At each floor corner of a motion platform, two legs pivot between a pair of upright plates. This is the outer plate. Datum: midway between the two pivots, on the plate's inner face; y runs down the plate.
- Pivots at x = ±48, y = 0. Each takes a 24.96 mm spigot reaching 10.5 mm in from the outer face, under a 50 mm cap with three M4 screws on a 37 mm circle, one of them toward +y.
- Rubber face seals of 32 mm diameter rub on the inner face round each pivot.
- A 95 mm steel tube passes through at y = 82 and ties the plates together.
- The plate leans 20° toward the platform's middle. Its inner face meets a steel floor plate at y = 169.1.
- A leg at full lean passes at y = −32.
- Load: 5 kN in the plate's plane at a pivot, or 5 kN square to it.
- Dry lab; 30 a year.

The hardest load is the 5 kN square to the plate. The tube's nearest point is √(48² + 82²) − 47.5 = 47.5 mm from the pivot. Spreading at 45° to each side, the load bends a strip 95 mm wide there: 5,000 × 47.5 / (95 × 9.53² / 6) = 165 MPa. Mild steel S235 of 9.53 mm, which yields at 235 MPa, carries that, welds to its neighbours, and stays inside the spigot's 10.5 mm.

The outline is cut by laser. It tapers from 192 mm at the floor to 148 mm at the tip, which ends 30 mm beyond the pivots: 17.5 mm of metal past each seat, and 2 mm clear of the leaning leg. The tip corners have a 28 mm radius, so the caps lie wholly on metal. A round notch lies between the pivots.

The 25 mm seats are reamed after welding, in line with the opposite plate's, because welding would pull them out of line. Their lead-in is on the outer face, which leaves the inner one whole for the seals. The floor edge is cut square; with the lean it opens a 3.3 mm wedge on the outside for the weld.

The model, in CadQuery:

```python
"""Foot outer plate."""

from math import cos, radians, sin
import cadquery as cq

EDGE = 0.5  # lead-in on turned edges and bores


def ring(diameter, count, start=0):
    """Points on a bolt circle."""
    return [(diameter / 2 * cos(radians(start + 360 * k / count)), diameter / 2 * sin(radians(start + 360 * k / count))) for k in range(count)]


PAIR = 96  # between the two joints of a node
BASE_JOINT_Z = 152
LEAN = 20  # of the node plates, which lie in the plane of their two legs
PLATE_T = 9.53
NODE_GAP, NODE_ROOT_W, NODE_TIP_W, NODE_TIP, NODE_TIP_R = 96, 192, 148, 30, 28
NODE_NOTCH_R, NODE_NOTCH_AT, NODE_ROOT_R = 22, 38, 3
NODE_TUBE_D = 95
NODE_TUBE_AT = 82
NODE_TUBE_HOLE = NODE_TUBE_D + 0.1  # the foot tube is welded in
NODE_JOINTS = [(-PAIR / 2, 0), (PAIR / 2, 0)]
FOOT_OUTER_ROOT = (BASE_JOINT_Z - PLATE_T + NODE_GAP / 2 * sin(radians(LEAN))) / cos(radians(LEAN))
TRUNNION_SEAT_D = 25
TRUNNION_SCREWS = ring(37, 3, 90)
NODE_SCREWS = [(x + dx, y + dy) for x, y in NODE_JOINTS for dx, dy in TRUNNION_SCREWS]


def node_plate(root, window):
    """A cheek of a node: two trunnion seats at the tip, whose caps lie on the top face, and the opening of the tube."""
    return (
        cq.Workplane("XY")
        .polyline([(-NODE_TIP_W / 2, -NODE_TIP), (NODE_TIP_W / 2, -NODE_TIP), (NODE_ROOT_W / 2, root), (-NODE_ROOT_W / 2, root)])
        .close()
        .extrude(PLATE_T)
        .edges("|Z").edges("<Y").fillet(NODE_TIP_R)
        .edges("|Z").edges(">Y").fillet(NODE_ROOT_R)
        .faces(">Z").workplane(origin=(0, 0, 0))
        .pushPoints([(0, -NODE_NOTCH_AT)]).hole(2 * NODE_NOTCH_R)
        .pushPoints([(0, NODE_TUBE_AT)]).hole(window)
        .pushPoints(NODE_JOINTS).cskHole(TRUNNION_SEAT_D, TRUNNION_SEAT_D + 2 * EDGE, 90)
        .pushPoints(NODE_SCREWS).hole(4)
    )


result = node_plate(FOOT_OUTER_ROOT, NODE_TUBE_HOLE)
```
